This piece holds the motor of a robot joint and passes 2200 N m peak from the reducer's fixed hub to the outer housing. z = 0 is the hub's rear face; angles run from its pin.

- Hub: Ø150, gripped over 3 mm; twelve M10 on Ø126 from 15°, at 60 N m; 8 mm pin at 0°; grease ports at 90°, 180°, 270°, served from outside at z = 12.
- Twelve M10 heads on Ø203 from 15°, bearing at z = −48, must stay reachable from the motor's end.
- Outer housing: bore Ø226; its bulkhead, bored Ø174, seats at z = 21 with eight M10 on Ø200, at 30° and 60° in each quarter, and an 8 mm dowel at 0°.
- Shaft Ø80: seal Ø100, z = 2 to 12; bearing Ø100, 14 to 24.
- Stator Ø150, 43.5 to 93.5, bonded; its keyway, at 90°, takes the tip of an M3 set screw from outside; windings start at 36.
- Brake plate at 110: spigot Ø150, six M5 on Ø161 from 0°.

400 a year.

Seal, bearing, stator and hub must share one axis, so all their seats are turned in one piece of 6061-T6 hollow bar.

A Ø225.86 flange, 24 mm thick, takes the torque from the hub to the bulkhead. Twelve Ø16.5 holes through it let the Ø16 screw heads in front of it be reached and drawn out.

The hub screws clamp with about 60 / (0.2 × 0.01) = 30 kN. Under a bare Ø16 head that is 283 N/mm² on the aluminium; an 18 mm washer brings it to 188. So each has a Ø19 spot face, 2 mm deep. The heads end at z = 34, 2 mm short of the windings.

The motor's barrel is Ø172 outside and Ø150.1 inside. It passes the bulkhead with 1 mm all round and leaves about 3 mm of metal on each side of the M5 threads. The stator stands on a 2 mm ledge in its bond.

Grease runs through Ø5 drillings from the rim, where M8 threads with Ø15 seats take plugs.

CAD program (CadQuery, mm):

```python
"""Large motor housing. Its z = 0 lies 92 in front of the hub's rear face, so each level in the brief is 92 higher here."""

import math
import cadquery as cq

skirt_d = 226
flange_t = 14
# reducer
ring_pcd = 203
dowel_d = 8
gear_l = 78
hub_d = 150
hub_pcd = 126
hub_m = 10
hub_washer = 18
# motor housing and shaft
seat_t = 24
case_d = 172
case_m = 5
case_screw = 25
end_room = 16.5
access_d = 16.5
seal_d = 100
bearing_d = 100
bearing_w = 10
# motor and brake
stator_d = 150
stack = 50
winding = 7.5
# housing screws
shell_pcd = 200
shell_m = 10
shell_angles = (30, 60, 120, 150, 210, 240, 300, 330)
shell_dowel_angle = 0

HUB_PILOT = 3
PLAY, LINK_PLAY = 0.04, 0.14  # off a pilot's diameter: within a drive, and where it enters a casting
TIGHT = 0.02  # off the holes that hold a dowel, and on those that slip over a dowel or a bearing
LEAD_IN = 0.5
RING_SCREWS, RING_START, SIX = 12, 15, 6
LIP_T = 2
SPRING_H = 2
STATOR_BOND = 0.1
STATOR_LEDGE = 2
SET_M = 3
STATOR_KEY_ANGLE = 90
GREASE_Z = 104
GREASE_D = 5
GREASE_BORE, GREASE_SEAT = 15, 1.5  # a grease plug's way through the housing, and the depth of its seat in the motor housing
GREASE_INLET = 180
GREASE_OUTLETS = (90, 270)
GREASE_WAYS = (GREASE_INLET, *GREASE_OUTLETS)
CLEAR = {10: 11}
WASHER = {10: (10.5, 20, 2)}  # ISO 7089: bore, outside, thickness
PORT_M = 8
PLUG_L = 12

case_pcd = (case_d + stator_d) / 2
stator_bore = stator_d + STATOR_BOND
lip_d = bearing_d - 5
z_hub = flange_t + gear_l
z_front = z_hub - HUB_PILOT
z_seat = z_front + seat_t
z_lip = z_hub + 2 + bearing_w
z_wall = z_lip + LIP_T + bearing_w
z_stack = z_wall + hub_m + 2 + winding
z_case = z_stack + stack + end_room
z_brake = z_case + bearing_w + SPRING_H + 4


def polar(r, angle):
    return r * math.cos(math.radians(angle)), r * math.sin(math.radians(angle))


def circle_of(pcd, angles):
    return [polar(pcd / 2, angle) for angle in angles]


def evenly(pcd, count, start=0):
    return circle_of(pcd, [start + k * 360 / count for k in range(count)])


def above(z):
    return cq.Workplane("XY", origin=(0, 0, z))


def below(z):
    """A face that looks down; the patterns on it are mirrored in y."""
    return cq.Workplane(cq.Plane((0, 0, z), (1, 0, 0), (0, 0, -1)))


def radial(r, angle, z):
    return cq.Workplane(cq.Plane((*polar(r, angle), z), (0, 0, 1), (*polar(1, angle), 0)))


def broken(corners):
    """An outline of (diameter, z) from corners (diameter, z) and (diameter, z, chamfer)."""
    points = []
    for k, (d, z, *size) in enumerate(corners):
        if not size:
            points.append((d, z))
            continue
        for other in (corners[k - 1], corners[(k + 1) % len(corners)]):
            share = size[0] / math.hypot((other[0] - d) / 2, other[1] - z)
            points.append((d + (other[0] - d) * share, z + (other[1] - z) * share))
    return points


pilot, hub, shoulder = skirt_d - LINK_PLAY, hub_d + PLAY, stator_d - 2 * STATOR_LEDGE
seat = bearing_d + TIGHT
outline = [
    (hub, z_front, LEAD_IN),
    (pilot, z_front, LEAD_IN),
    (pilot, z_seat, 1),
    (case_d, z_seat),
    (case_d, z_case, 0.3),
    (stator_bore, z_case, 0.3),
    (stator_bore, z_stack),
    (shoulder, z_stack),
    (shoulder, z_wall),
    (seat, z_wall, LEAD_IN),
    (seat, z_lip + LIP_T),
    (lip_d, z_lip + LIP_T),
    (lip_d, z_lip),
    (seal_d, z_lip),
    (seal_d, z_hub, LEAD_IN),
    (hub, z_hub),
]

piece = (
    cq.Workplane("XZ")
    .polyline([(d / 2, z) for d, z in broken(outline)])
    .close()
    .revolve(360, (0, 0, 0), (0, 1, 0))
)

hub_screws = evenly(hub_pcd, RING_SCREWS, RING_START)
ring_screws = evenly(ring_pcd, RING_SCREWS, RING_START)

# hub screws and the hub's diamond pin
piece = (
    piece.copyWorkplane(below(z_hub))
    .pushPoints(hub_screws)
    .hole(CLEAR[hub_m], z_wall - z_hub)
    .copyWorkplane(below(z_hub))
    .pushPoints([(hub_pcd / 2, 0)])
    .hole(dowel_d - TIGHT, 1.5 * dowel_d)
)

# ways to the ring screws, bulkhead screws and bulkhead dowel
piece = (
    piece.copyWorkplane(below(z_front))
    .pushPoints(ring_screws)
    .hole(access_d, seat_t)
    .copyWorkplane(below(z_front))
    .pushPoints(circle_of(shell_pcd, shell_angles))
    .hole(shell_m, seat_t)
    .copyWorkplane(below(z_front))
    .pushPoints(circle_of(shell_pcd, [-shell_dowel_angle]))
    .hole(dowel_d - TIGHT, seat_t)
)

# brake plate screws
piece = (
    piece.copyWorkplane(above(z_case))
    .pushPoints(evenly(case_pcd, SIX))
    .hole(case_m, case_screw - (z_brake - z_case) + 1.5)
)

# stator key
piece = (
    piece.copyWorkplane(radial(case_d / 2, STATOR_KEY_ANGLE, z_stack + stack / 2))
    .pushPoints([(0, 0)])
    .hole(SET_M, (case_d - stator_d) / 2 + 0.1)
)

# hub washers' seats
piece = (
    piece.copyWorkplane(above(z_wall))
    .pushPoints(hub_screws)
    .hole(hub_washer + 1, WASHER[hub_m][2])
)

# grease ways to the reducer
piece = (
    piece.copyWorkplane(below(z_hub))
    .pushPoints(circle_of(hub_pcd, GREASE_WAYS))
    .hole(GREASE_D, GREASE_Z - z_hub)
)

# grease ways from the rim, each with its plug's thread and seat
for angle in GREASE_WAYS:
    rim = radial(skirt_d / 2, angle, GREASE_Z)
    for d, depth in (
        (GREASE_D, (skirt_d - hub_pcd) / 2 + GREASE_D),
        (PORT_M, PLUG_L + 3),
        (GREASE_BORE, GREASE_SEAT),
    ):
        piece = piece.copyWorkplane(rim).pushPoints([(0, 0)]).hole(d, depth)

result = piece
```
